- Opens and shuts a vacuum line by a quarter turn.
- Datum: ball's centre; x along the line, z toward the handle.
- Clear bore when open: at least 7.5; the passages on both sides are 8.
- Two plastic seats press on it from both sides. Their faces are hollow spheres of 7.5 radius, touching between 4.5 and 6 from the line's axis.
- The stem ends in a flat tang, 2.9 thick, with its tip at z 5.2. With the valve open the tang stands across the line.
- When shut, the ball must be free to shift a little along the line, so that air pressure seats it.
- About 1 N m from the stem; air and water vapour, no grease.
- 2,000 a year.

The seats fix a sphere of 15 mm. I turn it from brass C360, bore and whole sphere in one chucking so that they share an axis, then polish it and plate it with 5 µm of chrome. Dry plastic seats need that smooth, hard skin.

The bore is 8, equal to the passages. Its ends are cut flat, 11.4 apart, which leaves a rim of 4.87 radius inside the seats' contact band.

The stem's slot is 3 wide, 0.1 over the tang, and is milled across the bore. When the valve is shut the slot points along the line, so the ball can slide on the tang toward a seat.

The slot's floor lies at z 5. That leaves 1 mm of metal over the bore. It also cuts into the contact band when shut: at that spot only the 0.5 mm between radii 4.5 and 5 still seals. Leakage there has to be tested.

CAD program (CadQuery, mm):

```python
"""Valve ball."""

import math

import cadquery as cq

BALL_D = 15
VALVE_BORE = 8
BALL_L, BALL_SLOT_W, BALL_SLOT_Z = 11.4, 3, 5

end_r = math.sqrt((BALL_D / 2) ** 2 - (BALL_L / 2) ** 2)

ball = (
    cq.Workplane("XY")
    .moveTo(-BALL_L / 2, VALVE_BORE / 2)
    .lineTo(-BALL_L / 2, end_r)
    .threePointArc((0, BALL_D / 2), (BALL_L / 2, end_r))
    .lineTo(BALL_L / 2, VALVE_BORE / 2)
    .close()
    .revolve(360, (0, 0, 0), (1, 0, 0))
)

slot = (
    cq.Workplane("XY")
    .workplane(offset=BALL_SLOT_Z)
    .rect(BALL_SLOT_W, BALL_D)
    .extrude(BALL_D - BALL_SLOT_Z)
)

result = ball.cut(slot)
```
